Two of these blades make a drone propeller that turns anticlockwise seen from above.

- Each blade swings on a vertical steel sleeve of 7.96 mm, 31 mm from the shaft, so that it can fold. Spinning pulls it straight.
- Plastic washers, 25 mm across, lie above and below its root, with 7.8 mm between them.
- The next shaft is 920 mm away and has an equal propeller. Keep at least 100 mm between the discs.
- Per blade: 31.5 N of lift at 2,630 rpm in hover, on 1.1 N m of shaft torque; 72 N at 3,970 rpm at most.
- It works in hot, damp air and chemical spray, and it gets knocked in handling.
- Blades are replaced in the field, so they must all be alike in weight and shape.

We need 4,000 a year of this hand.

Like weight and a twisted shape at 4,000 a year call for injection moulding, and PA6-GF30 is tough enough for knocks.

The blade reaches 361 mm from its pivot, which makes a 784 mm disc and leaves 136 mm to the next. Seen from above, the blade is widest, 56 mm, at 105 mm out. The blade angle falls from 19 degrees to 9 at the tip, because the outer part moves faster. Thickness falls from 6.4 to 1.4 mm, so most of the mass stays near the root.

At 3,970 rpm it pulls 0.076 kg x 0.172 m x 416² = 2.3 kN. The eye is 26 mm across and 7.8 thick, with a solid 15 mm boss round the 8.2 mm hole. The mean pressure on the sleeve is 2,300 / (8 x 7.8) = 37 MPa. The peak at the hole's edge is much higher, an estimated 90 MPa against about 110 for moist nylon, so this is the place to prove in a spin test.

The part in build123d (millimetres):

```python
"""Blade CCW."""

import functools
import math
from build123d import *

ROOT_D = 26
ROOT_T = 7.8
PIVOT_HOLE = 8.2
BLADE_ROWS = [(0, 12, -12, 0, 5.6, 0, 1), (9, 11.5, -11.5, 0, 5.6, 0, 1), (18, 11, -12, 0, 5.6, 0, 1), (30, 12.5, -14, 7, 5.9, 0, 0.7), (45, 16, -20, 14, 6.2, 0, 0.4),
              (62, 19, -26, 18, 6.4, 0.1, 0.1), (82, 21, -31, 19, 6.4, 0.3, 0), (105, 22, -34, 18, 6.2, 0.5, 0), (135, 21, -33, 16.5, 5.8, 0.8, 0), (170, 19.5, -30, 15, 5.3, 1.2, 0),
              (205, 18, -26.5, 13.5, 4.7, 1.7, 0), (240, 16.5, -23, 12.5, 4.1, 2.2, 0), (275, 15, -20, 11.5, 3.5, 2.7, 0), (308, 13.5, -17, 10.5, 2.8, 3.2, 0),
              (334, 12, -14, 10, 2.3, 3.6, 0), (350, 10.5, -11.5, 9.5, 1.9, 3.8, 0), (358, 9, -9.5, 9, 1.6, 3.9, 0), (361, 7.5, -7.5, 9, 1.4, 4, 0)]
BLADE_LAND, BLADE_CAMBER, ROOT_RECESS = 0.9, 0.035, (7.5, 11.5, 1)  # the recess leaves a thick boss round the pivot, which takes the blade's whole pull


def slope(degrees):
    return math.tan(math.radians(degrees))


def outline(points, plane=Plane.XY, radius=0):
    with BuildSketch(plane) as sketch:
        with BuildLine():
            Polyline(*points, close=True)
        make_face()
        if radius:
            fillet(sketch.vertices(), radius)
    return sketch.sketch


def turned(points):
    """A solid of revolution about z from (radius, height) corners."""
    with BuildPart() as part:
        revolve(outline(points, Plane.XZ), axis=Axis.Z)
    return part.part


def blade_line(row, side):
    """A spline from leading to trailing edge: side 1 is the back of the blade, -1 its face, 0 its mean line."""
    x, lead, trail, angle, thickness, rise, full = row
    points = []
    for s in (0, 0.03, 0.1, 0.2, 0.35, 0.5, 0.65, 0.8, 0.9, 0.97, 1):
        y = lead + (trail - lead) * s
        shape = (1 - full) * 2.88 * s ** 0.6 * (1 - s) + full * (4 * s * (1 - s)) ** 0.55
        camber = (1 - full) * BLADE_CAMBER * (lead - trail) * 4 * s * (1 - s)
        points.append(Vector(x, y, ROOT_T / 2 + rise + y * slope(angle) + camber + side * (BLADE_LAND + (thickness - BLADE_LAND) * shape) / 2))
    return Edge.make_spline(points, parameters=[0, 0.06, 0.14, 0.23, 0.36, 0.5, 0.64, 0.77, 0.86, 0.94, 1])


@functools.cache
def make_blade_ccw():
    sections, (inner, outer, deep) = [], ROOT_RECESS
    for row in BLADE_ROWS:
        back, face = blade_line(row, 1), blade_line(row, -1)
        sections.append(Wire([back, Edge.make_line(back @ 1, face @ 1), face, Edge.make_line(face @ 0, back @ 0)]))
    with BuildPart() as blade:
        add(Solid.make_loft(sections))
        add(turned([(0, 0), (ROOT_D / 2 - 0.15, 0), (ROOT_D / 2, ROOT_T / 2), (ROOT_D / 2 - 0.15, ROOT_T), (0, ROOT_T)]))
        with Locations(Pos(0, 0, 0), Pos(0, 0, ROOT_T) * Rot(180, 0, 0)):
            add(turned([(inner, 0), (outer, 0), (outer - 0.4, deep), (inner + 0.4, deep)]), mode=Mode.SUBTRACT)
        Cylinder(PIVOT_HOLE / 2, 3 * ROOT_T, mode=Mode.SUBTRACT)
    return blade.part


result = make_blade_ccw()
```
